The first gear stage of a robot's wrist drive needs its large wheel. A pinion of module 2 with 20 teeth, 20 mm wide, drives it at a centre distance of 75 mm; the wheel sits on a hollow 50 mm shaft, which measures 50.011 mm at the seat, with a key 6 mm wide and 14 mm long, against a 60 mm shoulder. The driving pinion starts 1 mm before that shoulder's face. The pinion of another gear stage starts 20 mm beyond that shoulder and overlaps the wheel's rim. The wheel passes 53 N m at peak and turns at up to 1,640 rpm in oil, 300 wheels a year. Our shop cannot finish teeth once they are hard.

At 75 mm between centres, the pinion's 20 teeth leave 55 for the wheel, a reduction of 2.75. It is 18 mm wide, so the pinion overlaps it by 1 mm at each side and the other stage's pinion stays 2 mm clear.

Peak tooth force is 53 N m / 55 mm = 960 N. Case-hardened 16MnCr5 takes it with a plain disc, without a hub. The rim speed of 9.4 m/s calls for true flanks, so the hob leaves 0.04 mm a side and a gear shop hones them from the ground bore.

The bore is 0.031 mm tight on the shaft. Warmed by 130 K it opens by 50 mm × 12 × 10⁻⁶ × 130 = 0.078 mm and slides up to the shoulder. The broached keyway backs up the shrink fit.

The model, in build123d:

```python
"""A4 wheel."""

import math
from collections import namedtuple
from build123d import *

UP = (0, 0, 1)
BEARING_FIT = 0.011
HUB_FIT = 0.02
Gear = namedtuple("Gear", "module teeth width bore")
Key = namedtuple("Key", "width length")
Profile = namedtuple("Profile", "outside bore grooves threads", defaults=((), (), ()))
Groove = namedtuple("Groove", "d start end inside", defaults=(False,))
Circlip = namedtuple("Circlip", "d groove thickness height")


def polar(radius, angle):
    return radius * math.cos(math.radians(angle)), radius * math.sin(math.radians(angle))


def bearing_seat(name):
    """The middle of M7 or, for a needle bearing, of P7."""
    return round(BEARINGS[name][1] - BEARING_FIT - (HUB_FIT if name[0] in "HN" else 0), 3)


A4_WHEEL = Gear(2, 55, 18, 50)
IDLER = Gear(2, 27, 14, 32)
BACKLASH = 0.12
WHEEL_KEY = Key(6, 14)
KEY_PROUD = 2.5
BEARINGS = {  # the ball bearings have the wider clearance C3, as their tight seats take 0.009 to 0.017 of it
    "6002": (15, 32, 9), "6004": (20, 42, 12), "61904": (20, 37, 9), "61907": (35, 55, 10), "61913": (65, 90, 13),
    "HK1712": (17, 23, 12), "NK30": (30, 40, 20), "NA6906": (30, 47, 30), "NA6908": (40, 62, 40),
}
CIRCLIPS = {15: Circlip(15, 14.3, 1, 2.2), 32: Circlip(32, 33.7, 1.2, 3.2), 35: Circlip(35, 33, 1.5, 3.9)}  # DIN 471, and DIN 472 in a bore
CIRCLIP_PLAY = 0.1


def slab(x0, x1, y0, y1, z0, z1):
    return Solid.make_box(x1 - x0, y1 - y0, z1 - z0, Plane((x0, y0, z0)))


SIDE_GEAR_FROM = 14
IDLER_LIP = 2
IDLER_BEARING = SIDE_GEAR_FROM + IDLER_LIP
IDLER_CIRCLIPS = IDLER_BEARING + BEARINGS["6002"][2]


def steps(start, *lengths):
    """Corners of a stepped profile: where it starts, then (diameter, where that ends)."""
    starts = [start, *(end for _, end in lengths)]
    return [corner for (d, end), z in zip(lengths, starts) for corner in ((d, z), (d, end))]


def circlip_groove(d, start):
    clip = CIRCLIPS[d]
    return Groove(clip.groove, start, start + clip.thickness + CIRCLIP_PLAY, clip.groove > d)


def chamfered(corners, side, through=True, size=0.6):
    """The corners with each square outer edge broken; side is 1 on an outside and -1 in a bore."""
    away = -side * 1000
    chain = [(away, corners[0][1]), *corners, (away if through else 0, corners[-1][1])]
    out = []
    for before, (d, z), after in zip(chain, chain[1:], chain[2:]):
        if before[1] == z and after[0] == d and side * (d - before[0]) > 3.5 * size:
            out += [(d - 2 * side * size, z), (d, z + size)]
        elif after[1] == z and before[0] == d and side * (d - after[0]) > 3.5 * size:
            out += [(d, z - size), (d - 2 * side * size, z)]
        else:
            out.append((d, z))
    return out


def lathe_section(profile):
    """The half section of a turned piece, with its chamfers and grooves."""
    start, end = profile.outside[0][1], profile.outside[-1][1]
    if not profile.bore:
        inside = [(0, start), (0, end)]
    elif profile.bore[-1][1] == end:
        inside = chamfered(profile.bore, -1)
    else:
        inside = [*chamfered(profile.bore, -1, through=False), (0, profile.bore[-1][1]), (0, end)]
    with BuildSketch(Plane.XZ) as section:
        Polygon(*[(d / 2, z) for d, z in chamfered(profile.outside, 1) + inside[::-1]], align=None)
        for groove in profile.grooves:
            with Locations((groove.d / 2, groove.start)):
                Rectangle(groove.d / 2, groove.end - groove.start, align=(Align.MAX if groove.inside else Align.MIN, Align.MIN), mode=Mode.SUBTRACT)
    return section.sketch


def half_tooth(module, teeth, radius, backlash=BACKLASH):
    """Half the angle that a tooth spans at that radius."""
    pitch, pressure = module * teeth / 2, math.radians(20)
    here = math.acos(min(pitch * math.cos(pressure) / radius, 1))
    return math.degrees((math.pi * module / 2 - backlash) / (2 * pitch) + math.tan(pressure) - pressure - math.tan(here) + here)


def tooth_gaps(gear):
    pitch, half = gear.module * gear.teeth / 2, 180 / gear.teeth
    root = pitch - 1.25 * gear.module
    radii = [pitch + gear.module * k for k in (-0.85, -0.4, 0, 0.5, 1.1)]
    flank = [(radius, half - half_tooth(gear.module, gear.teeth, radius)) for radius in radii]
    with BuildSketch() as gap:
        with BuildLine():
            for side in (1, -1):
                rise = Spline(*[polar(radius, side * angle) for radius, angle in flank])
                TangentArc(rise @ 0, polar(root, side * flank[0][1] * 0.35), tangent=-(rise % 0))
            Line(polar(root, flank[0][1] * 0.35), polar(root, -flank[0][1] * 0.35))
            Line(polar(*flank[-1]), polar(flank[-1][0], -flank[-1][1]))
        make_face()
    with BuildSketch() as gaps:
        with PolarLocations(0, gear.teeth, half):
            add(gap.sketch)
    return gaps.sketch


def keyway(key, d, start, end):
    return slab(0, d / 2 + KEY_PROUD + 0.2, -key.width / 2, key.width / 2, start, end)


def gear_blank(gear):
    outside = steps(0, (gear.module * (gear.teeth + 2), gear.width))
    if gear is IDLER:  # its bearing sits in an M7 bore, between a lip and a circlip
        return Profile(outside, steps(0, (gear.bore - 4, IDLER_LIP), (bearing_seat("6002"), gear.width)), [circlip_groove(gear.bore, IDLER_CIRCLIPS - SIDE_GEAR_FROM)])
    return Profile(outside, steps(0, (gear.bore - HUB_FIT, gear.width)))


gear = A4_WHEEL
key = WHEEL_KEY

with BuildPart() as wheel:
    revolve(lathe_section(gear_blank(gear)), Axis.Z)
    extrude(tooth_gaps(gear), gear.width, dir=UP, mode=Mode.SUBTRACT)
    if key:
        add(keyway(key, gear.bore, 0, gear.width), mode=Mode.SUBTRACT)

result = wheel.part
```
